We need the tail fairing that closes the pod of a pusher drone round its motor and lets the cooling air out.

Datum: the motor's axis and the front face of the spinner's backplate; distances run forward from there.
- The pod ends 41 mm forward, 70 mm outside diameter, with a 66 mm bore running on forward.
- Two 2.2 mm tapping screws come in radially through the pod's wall, left and right, 47 mm forward.
- The motor is 50 mm in diameter, turns at up to 8,700 rpm, and ends 8 mm forward.
- The backplate is 52 mm in diameter and turns too.

The air must leave on the underside, through at least 800 mm². The only loads are air and vibration. It comes off for motor service. 100 a year.

The fairing has to run from 70 mm down to the 52 mm spinner without touching anything that turns. I make it a cone, 70 to 53.2 mm, ending 1.5 mm short of the backplate. At 100 a year a mould isn't worth having, and sintered PA12 gives cone, spigot and bosses in one piece.

A 12 mm spigot, 65.6 mm across, centres it in the pod's 66 mm bore. Two 6 mm square bosses inside the spigot give the tapping screws more than a 1.5 mm wall to bite in; they still clear the motor by 2.5 mm. The cone thins from 3.7 mm at the shoulder to 1.2 mm at the tail, where it carries nothing.

For the air I cut five slots, 26 × 8 mm, at 30° steps across the underside. Together they open about 970 mm². Their round ends leave no sharp corners in the thin wall.

CAD program (CadQuery, mm):

```python
"""Cowl. z = 0 is the front face of the backplate; z runs aft, so distances forward are negative, and y runs up."""

import cadquery as cq

PLAY = 0.2  # of the spigot in the pod's bore, on each side
LEAD_IN = 0.5
PILOT = 1.7  # for a 2.2 tapping screw
WALL = 1.5
OUTLET, OUTLET_ANGLES = (26, 8), (-60, -30, 0, 30, 60)  # under the cowl
COWL_FRONT, COWL_END, COWL_R, COWL_SPIGOT = -41, -1.5, (35, 26.6), 12
MOTOR_BAY_R = 33
MOTOR_D = 50

spigot_r, front, thin = MOTOR_BAY_R - PLAY, COWL_FRONT - COWL_SPIGOT, 1.2
screw_z = COWL_FRONT - COWL_SPIGOT / 2

cowl = (
    cq.Workplane("XZ")
    .polyline([
        (spigot_r - WALL, front), (spigot_r - LEAD_IN, front),
        (spigot_r, front + LEAD_IN), (spigot_r, COWL_FRONT), (COWL_R[0], COWL_FRONT),
        (COWL_R[1], COWL_END), (COWL_R[1] - thin, COWL_END), (spigot_r - WALL, COWL_FRONT + 11),
    ])
    .close()
    .revolve(360, (0, 0), (0, 1))
)

boss_x = MOTOR_D / 2 + 2.5
boss = cq.Workplane("XY", origin=(boss_x, 0, screw_z)).box(
    spigot_r - 1 - boss_x, 6, 6, centered=(False, True, True)
)
cowl = cowl.union(boss).union(boss.rotate((0, 0, 0), (0, 0, 1), 180))

pilots = cq.Workplane("YZ", origin=(0, 0, screw_z)).circle(PILOT / 2).extrude(COWL_R[0], both=True)
cowl = cowl.cut(pilots)

outlet = cq.Workplane("XZ", origin=(0, 0, COWL_FRONT / 2)).slot2D(*OUTLET, angle=90).extrude(COWL_R[0])
for angle in OUTLET_ANGLES:
    cowl = cowl.cut(outlet.rotate((0, 0, 0), (0, 0, 1), angle))

result = cowl
```
